This is the outer half of a toy robot's right foot; the seam runs from toe to heel. Take fore and aft from the ankle, and heights from a base line 17 mm below it.

Two rollers, 15.4 mm long and centred on the seam, turn on steel pins of 2 × 24 mm at height 6.4, 28.5 mm ahead and 17 mm behind. Their tyres are 13 mm across and 8 mm wide. Each has a pawl on an equal pin, 8.2 mm behind and 5.6 mm above its own. The pins must not wander.

The leg's ankle peg, 5.6 mm in diameter, comes from outside and ends 13.6 mm from the seam; its shoulder is at 18.8 mm. A levelling bar with a 3.1 mm eye hangs 12 mm behind the ankle at the same height, from 0.3 to 2.9 mm inboard.

Loads are 5 N of weight, a 40 N tug and drops from 850 mm. The inner half follows you. 60,000 a year.

Most of the foot's axes are set by this half, so it should be one stiff moulding. I use ABS with a 1.7 mm wall, pulled straight off the seam.

The four pins are pressed into 1.97 mm seats, each gripping about 3.6 mm, between its 0.3 mm lead-in and the pin's chamfer. The seats begin 7.9 mm from the seam, 0.2 mm clear of the rollers' ends. Since this half holds the pins, the inner one can rest their tips in short slots, and small errors between the halves do not bind the rollers.

The sole lies at height 1 mm, while the tyres reach down to −0.1 mm, so only rubber touches a flat floor. Openings in the sole let the tyres through.

A boss on the outside takes the ankle peg in a 5.75 mm bore and ends 0.2 mm short of its shoulder. For the levelling bar a 2.9 mm peg reaches 5.4 mm past the seam, through the eye and into the inner half, so it is held at both ends.

Screw bosses at toe and heel are tied to the sole by ribs.

The model, in build123d:

```python
"""Right foot outer, lying on its seam.

u runs back from the ankle, v up from the base line, h outward from the seam.
The last line mirrors the left foot's half, so the finished part has its toe toward +x, its top toward +y and its outside toward +z.
"""

import math
from functools import cache
from typing import NamedTuple
from build123d import *

ANKLE_Z = 17
LEVEL_Y = 12  # the levelling bar's peg lies this far behind the ankle
WALL = 1.7
DRAFT, SHUT_OFF = 1.5, 3  # degrees, on walls and where steel shuts on steel
RUN = 0.1  # radial play of a moulded pivot
SCREW_D = 2.6
PILOT_D, BOSS_D, BOSS_PROUD = 2.05, 5, 0.8
WELL_D, WELL_WALL, SEAT = 5.4, 1.2, 2.4  # screw wells; the head seats this far from the seam
PEG_D = 3
ANKLE_PEG_D = 5.6
SOLE_V = 1
TOE = [(-50, SOLE_V), (-21, SOLE_V), (-21, 18.6), (-32, 17.6), (-46.4, 14.6)]
TOE_PLAN = {"outer": [(-53, 7), (-39, 21.5), (-19, 23)], "inner": [(-53, 7), (-39, 20), (-19, 21.2)]}
TOE_FRONT = [(0, 23.6), (13, 20.9), (20, 16)]
INSTEP = [(-26, SOLE_V + 0.15), (40, SOLE_V + 0.15), (40, 7), (27, 17), (15, 23), (-8, 23), (-26, 19)]
INSTEP_H, INSTEP_FRONT = 18.6, [(12, 20.5), (25, 11)]
HEEL = [(27, SOLE_V + 0.3), (39.4, SOLE_V + 0.3), (39.4, 5.5), (27, 9)]
HEEL_H = 20.4
HEEL_SPUR = [(25, SOLE_V + 0.45), (46, SOLE_V + 0.45), (46, 6), (32, 17), (25, 17.6)]
TOE_BUMPS = [([(-45.2, 11), (-23, 11), (-23, 20.6), (-43.5, 19.6, 5)], 7.2), ([(-40.5, 11), (-24, 11), (-24, 19.3), (-39, 18.6, 3.5)], 15.8)]
TOE_BLOCK = [(-34.5, SOLE_V + 0.3), (-19.5, SOLE_V + 0.3), (-22, 15.5), (-30.5, 14.5)]
TOE_BLOCK_H = {"outer": 24.2, "inner": 22.2}
TOE_RECESS = [(-31, 4), (-22.6, 4), (-24, 12.5), (-29, 12)]
FOOT_SCREWS = [(-41.3, 7.2), (30, 6)]
ROLLERS_U = (-28.5, 17)
ROLLER_V = 6.4
ROLLER_L = 15.4
TREAD_W = 8
PAWL_PIVOT = (8.2, 5.6)  # behind and above the roller's axle
BAR_H = 0.3
BAR_T = 2.6
FOOT_PIN_L, FOOT_PIN_SLOT = 24, 0.4
PIN_D = 2


class Form(NamedTuple):
    """A shell half: its outside, the room that the mould's core takes out of it, and what stands past the seam."""
    skin: Part
    hollow: Part
    proud: list = []


def reaching(points, by):
    """An outline whose lowest u is carried further, so that its room runs into its neighbour's."""
    least = min(p[0] for p in points)
    return [(p[0] - by * (p[0] == least), *p[1:]) for p in points]


def oblong(u0, u1, v0, v1, radius=0):
    return [(u0, v0, radius), (u1, v0, radius), (u1, v1, radius), (u0, v1, radius)]


def moved_in(points, *steps):
    """An outline moved inward by each of the steps, as corners (place, radius). Sides that would vanish are left out."""
    points = [(Vector(*p[:2]), p[2] if len(p) > 2 else 0) for p in points]
    if sum(a.cross(b).Z for (a, _), (b, _) in zip(points, points[1:] + points[:1])) < 0:
        points.reverse()
    sides = [(a, (b - a).normalized(), r) for (a, r), (b, _) in zip(points, points[1:] + points[:1])]

    def corner(before, after, by):
        (p, d, _), (q, e, r) = before, after
        p, q, turn = p + Vector(-d.Y, d.X) * by, q + Vector(-e.Y, e.X) * by, d.cross(e).Z
        return p + d * ((q - p).cross(e).Z / turn), max(r - math.copysign(1, turn) * by, 0.3) if r else 0

    while True:
        rings = [[corner(sides[k - 1], side, by) for k, side in enumerate(sides)] for by in steps]
        lengths = [min((ring[(k + 1) % len(sides)][0] - ring[k][0]).dot(side[1]) for ring in rings) for k, side in enumerate(sides)]
        if min(lengths) > 0.05:
            return rings
        del sides[lengths.index(min(lengths))]


def rounded(corners):
    """The closed wire through corners (place, radius)."""
    arcs = []
    for k, (p, radius) in enumerate(corners):
        (a, ra), (b, rb) = corners[k - 1], corners[(k + 1) % len(corners)]
        d, e = (a - p).normalized(), (b - p).normalized()
        half = math.radians(d.get_angle(e)) / 2
        leg = min(radius / math.tan(half), (a - p).length * (0.49 if ra else 0.9), (b - p).length * (0.49 if rb else 0.9))
        arcs.append((p + d * leg, p + (d + e).normalized() * (leg * (1 - math.sin(half)) / math.cos(half)), p + e * leg) if radius else (p,))
    edges = []
    for before, arc in zip(arcs[-1:] + arcs, arcs):
        edges += [Edge.make_line(before[-1], arc[0]), *([Edge.make_three_point_arc(*arc)] if arc[1:] else [])]
    return Wire(edges)


def profile(points, wall=0):
    return Face(rounded(moved_in(points, wall)[0]))


def creases(solid, above):
    """The sharp edges of a solid that reach above a height."""
    faces = {}
    for face in solid.faces():
        for edge in face.edges():
            faces.setdefault(edge, []).append(face)
    return [e for e, f in faces.items() if len(f) == 2 and (e @ 0.5).Z > above + 0.01 and f[0].normal_at(e @ 0.5).get_angle(f[1].normal_at(e @ 0.5)) > 6]


def pad(points, height, wall=0, edge=0, caps=(), base=0, lean=DRAFT, datum=0):
    """A drafted block on an outline, trimmed by caps, its edges rounded. With wall: the room inside it."""
    low, high = base - 0.5 * (wall > 0), height - wall
    rings = moved_in(points, *(wall + (h - datum) * math.tan(math.radians(lean)) for h in (low, high)))
    under, over = ([p + Vector(0, 0, h) for p, _ in ring] for ring, h in zip(rings, (low, high)))
    sides = [[under[k - 1], under[k], over[k], over[k - 1]] for k in range(len(under))]
    solid = Solid(Shell([Face(Wire.make_polygon(f)) for f in (under[::-1], over, *sides)])).fix()
    radii = {((a + b) / 2): r for a, b, (_, r) in zip(under, over, rings[0]) if r}
    for radius in sorted(set(radii.values())):
        spots = [p for p, r in radii.items() if r == radius]
        solid = solid.fillet(radius, [min(solid.edges(), key=lambda e: (e @ 0.5 - p).length) for p in spots])
    for cap in caps:
        solid = (solid & cap).solid()
    return solid.fillet(edge - max(wall, 0), creases(solid, low)).solid() if edge - max(wall, 0) > 0.25 else solid.solid()


def roof(along, points, wall=0):
    """All that lies under a profile, which runs along "u" or "v"."""
    (a, b), (c, d) = (Vector(*p[:2]) for p in points[:2]), (Vector(*p[:2]) for p in points[-2:])
    first, last = a + (a - b).normalized() * 4, d + (d - c).normalized() * 4
    outline = [(first.X - 90, -9), (last.X + 90, -9), (last.X + 90, last.Y + 0.1), (last.X, last.Y), *points[-2:0:-1], (first.X, first.Y), (first.X - 90, first.Y + 0.1)]
    plane = Plane.XZ.offset(-300) if along == "u" else Plane.YZ.offset(-300)
    return Solid.extrude(plane * profile(outline, wall), plane.z_dir * 600)


def lower(solid):
    """What stands past the seam."""
    return (solid & Solid.make_box(900, 900, 200, Plane((-450, -450, -200)))).solid()


def post(at, d, low, high, lean=0):
    """A round post along h, d across at its low end."""
    far = d - 2 * (high - low) * math.tan(math.radians(lean))
    return Solid.make_cone(d / 2, far / 2, high - low, Plane((*at, low))) if lean else Solid.make_cylinder(d / 2, high - low, Plane((*at, low)))


def funnel(at, d, low, lead):
    """The lead-in of a hole whose mouth is at low."""
    return post(at, d + 2 * lead, low, low + lead + 0.1, 45)


def slot_pin(at, travel, d, low, high, lead):
    """A drafted slot along u that is d wide at its high end, with a lead-in at low."""
    wide = d + 2 * (high - low) * math.tan(math.radians(0.6))
    with BuildPart() as slot:
        for h, width in ((low - 0.1, wide + 2 * lead + 0.2), (low + lead, wide), (high, d)):
            with BuildSketch(Plane((*at, h))):
                SlotCenterToCenter(travel, width)
        loft(ruled=True)
    return slot.part


def tube(at, outside, bore, low, high=45):
    """A drafted boss that stands on the shell's wall and ends at low."""
    return post(at, outside, low, high, -0.6) - post(at, bore, low, high, 0.55)


def rib(u0, u1, v0, v1, low=-1):
    """A drafted rib that stands on the shell's wall and ends at low."""
    return pad(oblong(u0, u1, v0, v1), 60, base=low, lean=-0.6, datum=low)


def pilot_bosses(places):
    """Screw bosses, and their ends, which stand past the seam and set the halves to each other."""
    bosses = [tube(p, BOSS_D, PILOT_D, -BOSS_PROUD) for p in places]
    return bosses, [lower(boss) for boss in bosses]


def screw_wells(places):
    """Screw wells: the pits from outside, their walls inside, and the holes in their floors."""
    return ([post(p, WELL_D, SEAT, 60, -0.75) for p in places], [post(p, WELL_D + 2 * WELL_WALL, -1, 60, -0.75) for p in places],
            [post(p, BOSS_D + 0.2, -1, BOSS_PROUD + 0.1) + post(p, SCREW_D + 0.2, 0, SEAT + 0.3) for p in places])


def moulded(form):
    """The shell half that a form describes."""
    with BuildPart() as half:
        add(form.skin)
        add(form.hollow, mode=Mode.SUBTRACT)
        if form.proud:
            add(form.proud)
    return half.part


def foot_masses(side, wall=0):
    return [pad(TOE, 30, wall, 0.7, [roof("u", TOE_PLAN[side], wall), roof("v", TOE_FRONT, wall)], lean=0.8),
            pad(reaching(INSTEP, 2.4 * wall), INSTEP_H, wall, 1, [roof("v", INSTEP_FRONT, wall)], lean=0.8),
            pad(HEEL_SPUR, 7, wall, 1, lean=0.8), *(pad(outline, high, wall, 1.4, lean=0.8) for outline, high in TOE_BUMPS)]


@cache
def foot_form(side):
    pits, walls, holes = screw_wells(FOOT_SCREWS)
    bosses, ends = pilot_bosses(FOOT_SCREWS)
    ankle, bar = (0, ANKLE_Z), (LEVEL_Y, ANKLE_Z)
    pins = [p for u in ROLLERS_U for p in ((u, ROLLER_V), (u + PAWL_PIVOT[0], ROLLER_V + PAWL_PIVOT[1]))]
    with BuildPart() as skin:
        add([*foot_masses(side), pad(HEEL, HEEL_H, edge=0.8, lean=0.8), pad(TOE_BLOCK, TOE_BLOCK_H[side], edge=0.7, lean=0.8)])
        add(post(ankle, ANKLE_PEG_D + 3.2, 10, INSTEP_H, 0.6))
        add([pad(TOE_RECESS, 30, base=TOE_BLOCK_H[side] - 1.3, lean=-12, datum=TOE_BLOCK_H[side]), post(ankle, ANKLE_PEG_D + 1.5 * RUN, INSTEP_H - 5.5, 30, -0.6)], mode=Mode.SUBTRACT)
        if side == "inner":
            add(pits, mode=Mode.SUBTRACT)
    with BuildPart() as hollow:
        add(foot_masses(side, WALL))
        add([pad(oblong(u - 5.7, u + 5.7, -1, 5), ROLLER_L / 2 + 0.2, base=-0.5, lean=SHUT_OFF, datum=TREAD_W / 2) for u in ROLLERS_U])
        mouth, tip = ROLLER_L / 2 + 0.2, FOOT_PIN_L / 2
        if side == "outer":  # the pins are pressed into this half, and their tips rest in short slots of the inner half
            seats = [post(p, PIN_D - 0.03, 0, tip) + funnel(p, PIN_D - 0.03, mouth, 0.3) for p in pins]
        else:
            seats = [slot_pin(p, FOOT_PIN_SLOT, PIN_D + 0.04, mouth, tip + 0.3, 0.5) for p in pins]
        sockets = [post(p, PIN_D + 2.4, mouth, 30, -0.6) - seat for p, seat in zip(pins, seats)]
        add([post(ankle, ANKLE_PEG_D + 2.8, INSTEP_H - 6.8, 30, -0.6), *sockets], mode=Mode.SUBTRACT)
        tie = 0.35 * (WELL_D + 2 * WELL_WALL if side == "inner" else BOSS_D)
        add([rib(u - tie, u + tie, 0, v - tie) for u, v in FOOT_SCREWS], mode=Mode.SUBTRACT)  # ties the screws' bosses to the sole
        if side == "inner":
            add(pad(oblong(LEVEL_Y - 3.4, LEVEL_Y + 3.4, ANKLE_Z, 25), BAR_H + BAR_T + 0.3, base=-0.5, lean=SHUT_OFF, datum=BAR_T / 2))
            add([*walls, tube(bar, PEG_D + 2.2, PEG_D + 0.1, BAR_H + BAR_T + 0.2) - funnel(bar, PEG_D + 0.1, BAR_H + BAR_T + 0.2, 0.4)], mode=Mode.SUBTRACT)
            add(holes)
            ends = []
        else:
            add([*bosses, post(bar, PEG_D + 1, -1, 30, -0.6)], mode=Mode.SUBTRACT)
            peg = post(bar, PEG_D - 0.1, -BAR_H - BAR_T - 2.5, 0, -0.6)
            ends += [peg.chamfer(0.4, None, peg.edges().group_by(Axis.Z)[0])]
    return Form(skin.part, hollow.part, ends)


def make_left_foot_outer():
    return moulded(foot_form("outer"))


shape = make_left_foot_outer()

result = shape.mirror(Plane.YZ)
```
